A camera hangs in a horseshoe that rolls 31° each way, and two identical plates, front and rear, form that horseshoe. The datum is the roll axis; x is right, y is up.

Grooved rollers, 15 mm across their flanges and 12 mm at the floor of their 2.5 mm wide grooves, run on the plate's edges. Their centres are at radius 158, 33° either side of the top, and at radius 104, 28° either side. The bearing blocks of the camera's cradle take M3 at (±116, −21) and (±116, −39). Posts take M3 at (124.4, 55) and (124.4, −10). A servo frame uses the mirrored points on the left and must slide 1 mm up and down to tension a belt. A toothed sector takes four M3 at radius 131, 15.75° and 36.75° either side of the top.

The cradle turns inside the opening. It carries up to 1.2 kg of camera. We need 120 a year and can't work carbon composite.

The rollers fix the two running edges: 158 − 6 = 152 mm outside and 104 + 6 = 110 mm inside. Their 2.5 mm grooves suit a 2 mm sheet, so I rout the plate from 2 mm phenolic laminate.

At full roll the outer rollers reach 64° from the top and the inner ones 59°. The outer edge stays round to 95° and the inner to 90°, so no roller runs off. Below that the sides run on in straight lines to y = −65, far enough to hold the bearing blocks.

Between the edges, eleven triangular windows with rounded corners leave a lattice. It saves mass and keeps a rim of at least 7 mm under each row of rollers. The sector's bolts pass through the solid bars between windows. More openings lighten the sides.

On the left the frame's two holes are slots with 2 mm of travel. Both plates are cut alike.

The model, in CadQuery:

```python
"""Ring plate. The horseshoe, about the roll axis: two rims for the rollers and a lattice between them."""

import math
import cadquery as cq

PLATE = 2
M3_FREE = 3.4
ROLL_Z = 145
TILT_Z = 115
RING_R = 152
RING_BORE_R = 110
RING_END = (128, -65)
LATTICE_STEP, LATTICE_WINDOWS, LATTICE_RIM, LATTICE_HALF, LATTICE_R = 10.5, 11, 8, 6, 131
BELT_SET = 1
BLOCK_T = 12
BLOCK_HOLES = 18
BELT_CENTRES = 62.6
SERVO_MID = -10.1
FRAME_X = 120.4
FRAME_T = 8
FRAME_HOLES = 65
TILT_SERVO_Z = TILT_Z + BELT_CENTRES
FRAME_Z = TILT_SERVO_Z + SERVO_MID
SIDES = (-1, 1)


def polar(r, angle):
    return r * math.cos(math.radians(angle)), r * math.sin(math.radians(angle))


def from_top(r, angle):
    return polar(r, 90 - angle)


SECTOR_BOLTS = [from_top(LATTICE_R, LATTICE_STEP * k) for k in (-3.5, -1.5, 1.5, 3.5)]
FRAME_SCREWS = [(FRAME_X + FRAME_T / 2, FRAME_Z + s * FRAME_HOLES / 2 - ROLL_Z) for s in SIDES]
BLOCK_SCREWS = [(RING_BORE_R + BLOCK_T / 2, TILT_Z + s * BLOCK_HOLES / 2 - ROLL_Z) for s in SIDES]


def outline(points, radius):
    """A polygon with rounded corners."""
    return cq.Workplane("XY").polyline(points).close().extrude(PLATE).edges("|Z").fillet(radius)


def both_sides(points):
    return [*points, *[(-x, y) for x, y in reversed(points)]]


hip, (end_x, end_y) = polar(RING_R, -5), RING_END
inner, outer = RING_BORE_R + LATTICE_RIM, RING_R - LATTICE_RIM
ring = (
    cq.Workplane("XY")
    .moveTo(*hip)
    .threePointArc((0, RING_R), (-hip[0], hip[1]))
    .lineTo(-end_x, end_y)
    .lineTo(-RING_BORE_R, end_y)
    .lineTo(-RING_BORE_R, 0)
    .threePointArc((0, RING_BORE_R), (RING_BORE_R, 0))
    .lineTo(RING_BORE_R, end_y)
    .lineTo(end_x, end_y)
    .close()
    .extrude(PLATE)
    .edges("|Z")
    .edges("<Y")
    .fillet(4)
)

for k in range(LATTICE_WINDOWS):
    angle = LATTICE_STEP * (k - LATTICE_WINDOWS // 2)
    base, apex = (inner, outer) if k % 2 else (outer, inner)
    ring = ring.cut(outline([from_top(base, angle - LATTICE_HALF), from_top(apex, angle), from_top(base, angle + LATTICE_HALF)], 3))

for s in SIDES:
    ring = ring.cut(outline([(s * 131, -2), (s * 144, -2), (s * 139, 36), (s * 131, 44)], 3))
    ring = ring.cut(outline([(s * 133, -12), (s * 145, -12), (s * 128, -52), (s * 123, -44)], 2))

slots = cq.Workplane("XY").pushPoints([(s * 119, 20) for s in SIDES]).slot2D(34, 7, 90).extrude(PLATE)
holes = (
    cq.Workplane("XY")
    .pushPoints(SECTOR_BOLTS + FRAME_SCREWS + both_sides(BLOCK_SCREWS))
    .circle(M3_FREE / 2)
    .extrude(PLATE)
)
belt_slots = (
    cq.Workplane("XY")
    .pushPoints([(-x, y) for x, y in FRAME_SCREWS])
    .slot2D(2 * BELT_SET + M3_FREE, M3_FREE, 90)
    .extrude(PLATE)
)

result = ring.cut(slots).cut(holes).cut(belt_slots)
```
